Design the insulator that sits on each end of a wound stator tooth. Datum: the stack's end face (z = 0), motor axis and tooth centreline; mm.
- Tooth: 6 wide between its shoe, which is 7.6 wide and ends at radius 19.1, and the yoke, which starts at 30.5. Holes of 1.2 at radius 31.5, 2 either side of centre. Two 1.6 pegs stand 0.25 high at radius 23 and 28.
- Slot liners: 0.25 thick, on both flanks and on along shoe and yoke, standing out to z 2.3.
- Coil: 140 turns of 0.425 wire, between radius 19.5 and 30, wound tightly over the cap.
- Two square posts, 0.64 × 7, at radius 31.3, 2.8 either side. They hold the wire ends and reach z 10.7.
- Circuit board at z 8.5, with a 1.6 hole at radius 31.35 that must be found before the posts enter.
- Retaining ring outside radius 32.6.
- At least 2 mm of creepage from wire to iron; winding at about 120 °C.
- 480,000 a year.

Glass-filled PBT stays stiff under the winding's pull, insulates and moulds in a simple two-plate tool.

A foot 5.9 wide stands between the liners. Above it the saddle widens to 6.5 and covers their edges, so the creepage path runs down the whole 2.3 of liner. The saddle's top is at 3, with 0.7 radii that spare the enamel.

Two flanges hold the coil. The inner one is low; the outer one is 14 wide, rises to the board at 8.5 and stops at radius 32.4, clear of the ring.

The posts press into round 0.85 holes, where their corners bite (0.64 square is 0.9 across them). Notches 1.3 deep leave room below the board for one and a half turns of wire, which is about 0.46 over its enamel and so stands 1.2 high.

A tapered pilot stands 2.6 high, above the posts' 2.2, so it meets the board first. Two pegs below, at most 1.14 thick in their 1.2 holes, only place the cap on the stack; glue holds it there for winding. Two pits clear the stack's own pegs.

The part in CadQuery (millimetres):

```python
"""End cap."""

import math

import cadquery as cq

DRAFT_OUT = 1
TOOTH_W = 6
SHOE_W = 7.6
SHOE_X = 19.1
YOKE_X = 30.5
LOCK_D = 1.6
TOOTH_LOCK_X = (23, 28)
CAP_PEGS, CAP_PEG_D = [(31.5, 2), (31.5, -2)], 1.2
LINER_T, LINER_LAP = 0.25, 2.3  # the liner stands out of the stack, up to the end cap's saddle: 2.5 of creepage from wire to iron
SADDLE_H, SADDLE_R = 3, 0.7
CAP_H, CAP_R = 8.5, 32.4
TERMINALS = [(31.3, -2.8), (31.3, 2.8)]         # the coil's start and finish
TERMINAL_L = 7
TERMINAL_HOLE = 0.85
NOTCH_W, NOTCH_H = 2.2, 1.3     # for one and a half turns of wire round a terminal
PILOT_X, PILOT_D, PILOT_H = 31.35, 1.3, 2.6     # finds the star board before the terminals do
BOARD_T = 1.6
TOOTH_LOCK_PLACES = [(x, 0) for x in TOOTH_LOCK_X]
NOTCH_Z = CAP_H - NOTCH_H
TERMINAL_Z = CAP_H + BOARD_T + 0.6 - TERMINAL_L


def rim(x, width, radius, z):
    """The outline between a straight inner side at x and the round outside of the cap."""
    y = width / 2
    corner = math.sqrt(radius**2 - y**2)
    return (
        cq.Workplane("XY", origin=(0, 0, z))
        .moveTo(x, -y)
        .lineTo(corner, -y)
        .threePointArc((radius, 0), (corner, y))
        .lineTo(x, y)
        .close()
    )


def cones(places, r_bottom, r_top, height, z):
    """Upright cones at the places, standing on z."""
    cone = cq.Solid.makeCone(r_bottom, r_top, height, pnt=cq.Vector(0, 0, z))
    return cq.Workplane("XY").pushPoints(places).eachpoint(lambda loc: cone.moved(loc))


def make_end_cap():
    """Carries the coil's end turns between two flanges, and in the outer one its terminals; z = 0 lies on the stack, and the foot stands between the liners."""
    inner, outer, width = SHOE_X + LINER_T, YOKE_X - LINER_T, TOOTH_W + 2 * LINER_T

    foot = (
        cq.Workplane("XY")
        .box(YOKE_X - SHOE_X + 0.6, TOOTH_W - 0.1, LINER_LAP, centered=(False, True, False))
        .translate((SHOE_X - 0.5, 0, 0))
        .union(rim(YOKE_X + 0.1, 10, CAP_R - 0.05, 0).extrude(LINER_LAP))
    )
    saddle = (
        cq.Workplane("YZ", origin=(inner - 0.5, 0, 0))
        .moveTo(-width / 2, LINER_LAP)
        .radiusArc((-width / 2 + SADDLE_R, SADDLE_H), SADDLE_R)
        .lineTo(width / 2 - SADDLE_R, SADDLE_H)
        .radiusArc((width / 2, LINER_LAP), SADDLE_R)
        .close()
        .extrude(outer - inner + 1)
    )
    inner_flange = (
        cq.Workplane("XY", origin=(inner - 1.3 / 2, 0, LINER_LAP))
        .rect(1.3, SHOE_W + 0.6)
        .extrude(3, taper=DRAFT_OUT)
    )
    outer_flange = rim(outer, 14, CAP_R, LINER_LAP).extrude(CAP_H - LINER_LAP, taper=0.6)

    notches = (
        cq.Workplane("XY", origin=(0, 0, NOTCH_Z))
        .pushPoints(TERMINALS)
        .rect(3, NOTCH_W)
        .extrude(NOTCH_H)
    )
    terminal_holes = (
        cq.Workplane("XY", origin=(0, 0, TERMINAL_Z))
        .pushPoints(TERMINALS)
        .circle(TERMINAL_HOLE / 2)
        .extrude(TERMINAL_L)
    )

    return (
        foot.union(saddle)
        .union(inner_flange)
        .union(outer_flange)
        .cut(notches)
        .cut(terminal_holes)
        .union(cones([(PILOT_X, 0)], PILOT_D / 2 + 0.1, PILOT_D / 2 - 0.1, PILOT_H, CAP_H))
        .union(cones(CAP_PEGS, CAP_PEG_D / 2 - 0.1, CAP_PEG_D / 2 - 0.03, 1.5, -1.5))
        .cut(cones(TOOTH_LOCK_PLACES, LOCK_D / 2 + 0.9, LOCK_D / 2 + 0.8, LINER_LAP - 0.6, 0))
    )


result = make_end_cap()
```
